- Holds a one-way air valve in the wall of a prosthetic socket. The valve lets air out as the limb goes in, and suction then holds the leg on, so the joint must be airtight.
- Datum: the flat outer face of a round boss on the socket, 32 across; depths inward, mm.
- Wall: two bonded nylon layers, the inner one 1.5 thick, with a 24 hole through both. The wall curves, so its inner face lies between about 4.7 and 6.1 deep at the hole's edge.
- Valve: M18 x 1.5 thread, 7 long, with a 24 head that seals on a flat face. It is screwed in and out by hand for cleaning.
- Load: at most 1 bar of suction, about 45 N inward. Sweat.
- 4,000 a year.

A thread used by hand again and again would wear in nylon, so the seat is a 7075 bush, turned, drilled, threaded and milled from bar. Sweat pits bare 7075, and a pitted sealing face leaks, so the finished seat is anodised, 15 µm thick and sealed, before it is glued in. The coat takes about 0.03 off the thread's pitch diameter, so the thread is cut that much larger. Glue grips a sealed coat poorly, so the barrel's outside and the flange's underside are lightly roughened and degreased first.

Its barrel is 23.8 mm, which leaves 0.1 a side for glue in the 24 mm hole. It is 4.5 to 5.5 long and so reaches past the joint between the nylon layers; the glue then also closes that joint, where air could creep.

The barrel's end is milled to a curve, because no flat end suits this wall. At 6 deep, a metal rim would stand up to 1.3 mm out of the inner face where that is only 4.7 deep, and press on the limb. At 4.5, the barrel would stop 0.1 short of the joint between the layers where that lies deepest, 6.1 - 1.5 = 4.6. The curve has a radius of 70, a little flatter than the wall's. It is 4.5 deep along the leg and 5.5 at the two sides, so the end stays 0.2 below the inner face where the wall is shallowest. Its edges are rounded by 0.3. At the hole's lower edge the end lies about 1.4 below, and the joint is about 4.4 deep. The rounding starts at 4.2, just short of it, so a bead of glue is wiped round the barrel's outer edge there to cover the joint.

A dimple in the flange, outside the valve's head, shows which way round the seat is glued in: it points to the top or the bottom of the socket, and either will do, as the curve is the same both ways up.

A 31 mm flange, 2.5 thick, lies on the 32 mm boss. At 2 thick it would let the valve's end reach 5 deep and stand 0.3 out of the wall; now that ends 4.5 deep. It takes the inward suction as pressure on the boss, not as shear in the glue, and its flat top gives the valve's 24 mm head a sealing face. The outer edge is bevelled by 1 mm so that it does not catch on clothing.

The M18 x 1.5 thread runs right through. At its shortest it is 6.7 mm long, 2.5 + 4.5 less the 0.3 rounding, and so takes nearly all 7 mm of the valve's. The barrel wall round it is 2.9 mm.

CAD program (CadQuery, mm):

```python
"""Valve seat."""

import cadquery as cq

BOND = 0.1  # glue line
SUCTION_HOLE = 24
SUCTION_THREAD = 18  # cut 0.03 larger on the pitch diameter, for the anodising
SUCTION_DEPTH = 6  # as turned, before the end is milled
SUCTION_FLANGE_D = 31
SUCTION_FLANGE_T = 2.5
END_DEPTH = 4.5  # 0.2 below the wall's inner face where that is shallowest
END_R = 70  # about an axis along the leg (Y), a little flatter than the wall
END_ROUND = 0.3
MARK_D = 1.4  # a dimple, set to the socket's top or bottom
MARK_Y = 13.25  # outside the valve's head

barrel = SUCTION_HOLE / 2 - BOND

end = (
    cq.Workplane("XZ", origin=(0, 0, -END_DEPTH - END_R))
    .circle(END_R)
    .extrude(SUCTION_FLANGE_D / 2, both=True)
)
mark = cq.Workplane("XY", origin=(0, MARK_Y, SUCTION_FLANGE_T)).sphere(MARK_D / 2)

seat = (
    cq.Workplane("XZ")
    .polyline([
        (barrel, -SUCTION_DEPTH),
        (barrel, 0),
        (SUCTION_FLANGE_D / 2, 0),
        (SUCTION_FLANGE_D / 2, SUCTION_FLANGE_T - 1),
        (SUCTION_FLANGE_D / 2 - 1, SUCTION_FLANGE_T),
        (SUCTION_THREAD / 2, SUCTION_FLANGE_T),
        (SUCTION_THREAD / 2, -SUCTION_DEPTH),
    ])
    .close()
    .revolve(360, (0, 0, 0), (0, 1, 0))
    .cut(end)
    .faces("<Z")
    .edges()
    .fillet(END_ROUND)
    .cut(mark)
)

result = seat
```
